- Closes a small loudspeaker box from behind, on the head of an indoor toy car.
- Datum: middle of the lower edge of the box's face; y up, z back.
- Box: rim at z 9, 36.1 x 34 mm outside, walls 1.8 mm. Bosses 4.4 mm across, with 1.6 mm pilot holes 5.6 mm deep, end at the rim at x ±11, y 3.1 and 30.9. Toward the face the walls lean inward and the bosses thicken, both by 1° of draft.
- Loudspeaker: 28 mm across, centred at y 17. The back of its glued rim is at z 3.6, and its magnet ends at z 7.4.
- Two leads, each 0.8 mm thick, leave at the top.
- Upright cheeks stand close on both sides, 39.3 mm apart at the lower end of the box's rim and wider toward the back.
- No load beyond handling. 10,000 a year.

This is a light shell that must find its place and keep the speaker in, so it is moulded in ABS with 1.8 mm walls, and its mould opens straight. It is 9 mm deep, which leaves room for the solder joints and leads behind the magnet. The top and bottom are rounded toward the back, while the sides stay flat to fit between the cheeks.

Four ribs reach into the box beside its bosses, with 0.1 to 0.2 mm of play on each side, and locate the cover before any screw is in. They end at z 4, just 0.4 mm behind the speaker's rim. If the glue lets go, the speaker can't fall back.

The screw heads sit in open notches on 2 mm floors, so 2 x 6 mm tapping screws reach 4 mm into the box. The last 1.6 mm is their point, which leaves 2.4 mm of full thread to grip, enough for a cover that carries no load. A notch 3.6 mm wide and 3 mm deep in the top edge lets the leads out without threading them through a hole.

The part in build123d (millimetres):

```python
"""Speaker cover. A rounded shell in the box's coordinates; four ribs locate it between the box's bosses, and stand just behind the speaker's glued rim."""

import math
from collections import namedtuple
from build123d import *

UP = (Align.CENTER, Align.CENTER, Align.MIN)
SIDES = (1, -1)
TAP_CLEAR = 2.4
TAP_WELL = 4.4
DRAFT, LEAST_DRAFT = 1, 0.5
RIB = 1.2
BOX_W, BOX_H, BOX_T, COVER_T = 36.1, 34, 9, 9
BOX_WALL = 1.8
KEEPER_X = 8
COVER_SCREWS = [(side * 11, BOX_H / 2 + way * 13.9) for side in SIDES for way in SIDES]
SPEAKER_RIM = 1.2
SPEAKER_SEAT = 2.4


def mirrored(half):
    """A whole outline from its right half."""
    return [*half, *[(-x, *rest) for x, *rest in reversed(half)]]


def shifted(points, x, y, flip_x=1, flip_y=1):
    return [(x + flip_x * u, y + flip_y * v) for u, v in points]


def oblong(w, h):
    return mirrored([(w / 2, h / 2), (w / 2, -h / 2)])


def tan(degrees):
    return math.tan(math.radians(degrees))


Corner = namedtuple("Corner", "start middle end centre left")


def corner_arcs(corners, grow=0):
    """The arcs that round the corners (x, y, radius) of an outline, grown all round by so much."""
    points = [Vector(x, y) for x, y, _ in corners]
    sense = math.copysign(1, sum(a.cross(b).Z for a, b in zip(points, points[1:] + points[:1])))
    arcs = []
    for k, (*_, radius) in enumerate(corners):
        a, b = (points[k] - points[k - 1]).normalized(), (points[(k + 1) % len(points)] - points[k]).normalized()
        left = math.copysign(1, a.cross(b).Z)
        inward = (b - a).normalized()
        centre = points[k] + inward * radius / math.sqrt((1 + a.dot(b)) / 2)
        r = radius + grow * left * sense
        arcs.append(Corner(centre + Vector(a.Y, -a.X) * left * r, centre - inward * r, centre + Vector(b.Y, -b.X) * left * r, centre, left))
    return arcs


def outline(corners, grow=0):
    """The face inside an outline with rounded corners."""
    arcs = corner_arcs(corners, grow)
    with BuildSketch() as sketch:
        with BuildLine():
            for before, arc in zip(arcs[-1:] + arcs, arcs):
                Line(before.end, arc.start)
                ThreePointArc(arc.start, arc.middle, arc.end)
        make_face()
    face = sketch.sketch.face()
    return face if face.normal_at().Z > 0 else -face


def polygon(points, grow=0):
    """A convex outline with sharp corners, grown all round by so much."""
    with BuildSketch() as sketch:
        Polygon(*points, align=None)
        if grow:
            offset(amount=grow, kind=Kind.INTERSECTION)
    face = sketch.sketch.face()
    return face if face.normal_at().Z > 0 else -face


def drafted(section, z0, z1, draft=DRAFT):
    """A prism from z0 to z1 that narrows by the draft; section(grow) gives its outline."""
    with BuildPart() as prism:
        loft([Pos(0, 0, z0) * section(0), Pos(0, 0, z1) * section(-abs(z1 - z0) * tan(draft))], ruled=True)
    return prism.part


def slab(w, h, radius=0, x=0, y=0):
    """The section of a rectangle about x, y, for drafted()."""
    corners = shifted(oblong(w, h), x, y)
    return (lambda grow: outline([(*p, radius) for p in corners], grow)) if radius else (lambda grow: polygon(corners, grow))


def cover_body(inset):
    """The cover's rounded outside, or the room in it."""
    back = BOX_T + COVER_T
    half = [(BOX_H / 2 + 1.5, BOX_T - 3), (BOX_H / 2 - 2.5, back - 4), (BOX_H / 2 - 6.5, back)]
    with BuildPart() as body:
        with BuildSketch(Plane.YZ) as profile:
            add(polygon(shifted(mirrored(half), BOX_H / 2, 0), -inset))
            fillet(profile.vertices().group_by(Axis.Y)[1], 8 - inset)
        extrude(amount=BOX_W, both=True)
        add(drafted(slab(BOX_W - 2 * inset, 2 * BOX_H, y=BOX_H / 2), BOX_T, back + 1), mode=Mode.INTERSECT)
    return body.part


def screw_notches(grow, floor):
    """The room for the cover's screw heads, open toward the edge."""
    width = TAP_WELL - 0.2 + 2 * grow
    return [drafted(slab(width, width + 6, width / 2 - 0.1, x, y + math.copysign(3, y - BOX_H / 2)), floor, BOX_T + COVER_T + 1, -DRAFT) for x, y in COVER_SCREWS]


def lead_way():
    with BuildPart() as notch:
        with Locations((0, BOX_H, BOX_T)):
            Box(3.6, 10, 3, align=UP)
    return notch.part


rim, rib_l = SPEAKER_SEAT + SPEAKER_RIM + 0.4, 5.4
ribs = [slab(RIB, rib_l, x=side * KEEPER_X, y=BOX_H / 2 + way * ((BOX_H - rib_l) / 2 - BOX_WALL - 0.15)) for side in SIDES for way in SIDES]
with BuildPart() as room:
    add(cover_body(BOX_WALL))
    add([*screw_notches(1.7, BOX_T - 1), *[drafted(rib, BOX_T, BOX_T + COVER_T, -LEAST_DRAFT) for rib in ribs]], mode=Mode.SUBTRACT)
with BuildPart() as cover:
    add(cover_body(0))
    add([room.part, lead_way(), *screw_notches(0, BOX_T + 2)], mode=Mode.SUBTRACT)
    add([drafted(rib, BOX_T, rim, LEAST_DRAFT) for rib in ribs])
    with Locations(*[(x, y, BOX_T) for x, y in COVER_SCREWS]):
        Hole(TAP_CLEAR / 2, 2)

result = cover.part
```
